Four short rods push up the lifting table of a transport robot, one at each corner of its linkage. Each joins a swinging arm below to a fixed lug under the table, on two parallel 12 mm pins 54 mm apart. Both pins carry a spherical plain bearing with a 26 mm outer ring, 12 mm wide, and a 16 mm wide ball that touches the arm or lug on one side. The rod leans up to 9° during the stroke. It carries up to 2.5 kN, mostly in compression. Measured from the upper pin, the table's carrier plate is 22 mm above. The yearly need is 800.

The bearing ring is 12 mm wide, so I cut the rod from 12 mm S355 plate. The ring then sits flush, and the wider ball keeps the rod 2 mm clear of the arm and the lug.

Each end has a 19 mm radius, which leaves 6 mm of steel round the bearing and 3 mm of air under the carrier plate. If the full 2.5 kN were a pull, the two sides of an eye would see 2,500 / (2 x 6 x 12) = 17 MPa. With the pins so close together, a waist between the eyes would save little, so the outline is a plain oblong.

The laser cuts the outline, and the seats are bored to 25.97 mm for a press fit, with a 0.8 mm lead-in on one face. Zinc plating protects the rod. The seats are bored after it, because 8 µm of zinc on their walls would close them by 16 µm, and P7 spans only 21 µm.

The model, in FreeCAD:

```python
"""Link, drawn flat: the origin is on the lower pin's axis, and x points to the upper pin."""

import FreeCAD as App
import Part
from FreeCAD import Vector

LEAD = 0.8  # chamfer at the mouth of a seat
LINK_L = 54
PIN_BUSH = (12, 26, 12, 16, 22.2)
RING_PRESS = 0.03  # comes off the bearing's outside diameter, for a P7 seat
LINK_T = 12
ROD_EYE_R = 19

length = LINK_L

eyes, seat = [(0, 0), (length, 0)], PIN_BUSH[1] - RING_PRESS
shape = Part.Wire([
    Part.LineSegment(Vector(0, -ROD_EYE_R, 0), Vector(length, -ROD_EYE_R, 0)).toShape(),
    Part.Arc(Vector(length, -ROD_EYE_R, 0), Vector(length + ROD_EYE_R, 0, 0), Vector(length, ROD_EYE_R, 0)).toShape(),
    Part.LineSegment(Vector(length, ROD_EYE_R, 0), Vector(0, ROD_EYE_R, 0)).toShape(),
    Part.Arc(Vector(0, ROD_EYE_R, 0), Vector(-ROD_EYE_R, 0, 0), Vector(0, -ROD_EYE_R, 0)).toShape(),
])
bar = Part.Face(shape).extrude(Vector(0, 0, LINK_T))
for x, y in eyes:
    bar = bar.cut(Part.makeCylinder(seat / 2, LINK_T, Vector(x, y, 0)))
    bar = bar.cut(Part.makeCone(seat / 2, seat / 2 + LEAD, LEAD, Vector(x, y, LINK_T - LEAD)))

result = bar
Part.show(result)
```
